For a small scissor lift table we need the outer pair of arms, left and right: two per table, 20 a year.

The datum is the arm's lower pin. The crossing pin lies at 650 mm and the upper pin at 1,300 mm, on one straight line. All three turn in pressed-in flanged dry bushes, 39 mm outside and 16 mm long, with a flange 47 mm across and 2 mm thick on the arm's outer side. Round tubes, 50.8 mm outside, tie the two arms together at the end pins only, because the inner arms pass at the middle.

Measured from the table's centre line, the inner arms with their flanges reach 230 mm. EN 1570 asks for a 30 mm finger gap beyond that. The guide channels start at 311.9 mm.

At worst the crossing pin pushes an arm up with 2.8 kN, while each end is held down with 1.4 kN.

The arm is a beam loaded in the middle: 1.4 kN x 650 mm = 0.91 kN·m, right where the crossing pin's hole weakens it. A bar 70 x 19.05 mm with a 39 mm hole has a section modulus of 12,900 mm³ there. That gives 71 N/mm², a third of S235's yield, and the ends give about 1 mm.

Cut by laser from plate, the arm gets its round ends at no extra cost. The thickness also suits the bush, which is 16 mm long. With its outer face 280 mm from the centre line, the inner face is at 261, so the finger gap is 31 mm.

Heat from the end tubes' welds would pull finished bores out of line. So the three 39 mm seats are drilled and ground through both arms after welding. Each has a 0.5 mm chamfer on the outer side to lead the bush in, and the cut outline is broken by the same amount.

CAD program (build123d, mm):

```python
"""Outer arm.

The origin is on the crossing pin's axis, at the arm's inner face; z points to the outer side, and the end pins lie at x = -650 and 650.
"""

from build123d import *

def row(pitch, count, middle=0):
    return [middle + pitch * (k - (count - 1) / 2) for k in range(count)]


T19 = 19.05
LEAD_IN = 0.5
EDGE_BREAK = 0.5  # ground off the open cut edges of pieces too large to tumble
ARM_L = 1300
ARM_W = 70
ARM_BUSH = (35, 39, 16)


def pierce(spots, d):
    """Holes along z, right through the piece that is being built."""
    with Locations(*spots):
        Hole(d / 2)


def break_outline(plate, windows=False):
    """Breaks the cut edge round both faces of the plate that is being built."""
    low, *_, high = plate.faces().sort_by(Axis.Z)
    chamfer([edge for face in (low, high) for edge in (face if windows else face.outer_wire()).edges()], EDGE_BREAK)


with BuildPart() as part:
    with BuildSketch():
        SlotCenterToCenter(ARM_L, ARM_W)
    extrude(amount=T19)
    break_outline(part)
    pierce([(x, 0) for x in row(ARM_L / 2, 3)], ARM_BUSH[1])
    chamfer([wire.edge() for wire in part.faces().sort_by(Axis.Z)[-1].inner_wires()], LEAD_IN)

result = part.part
```
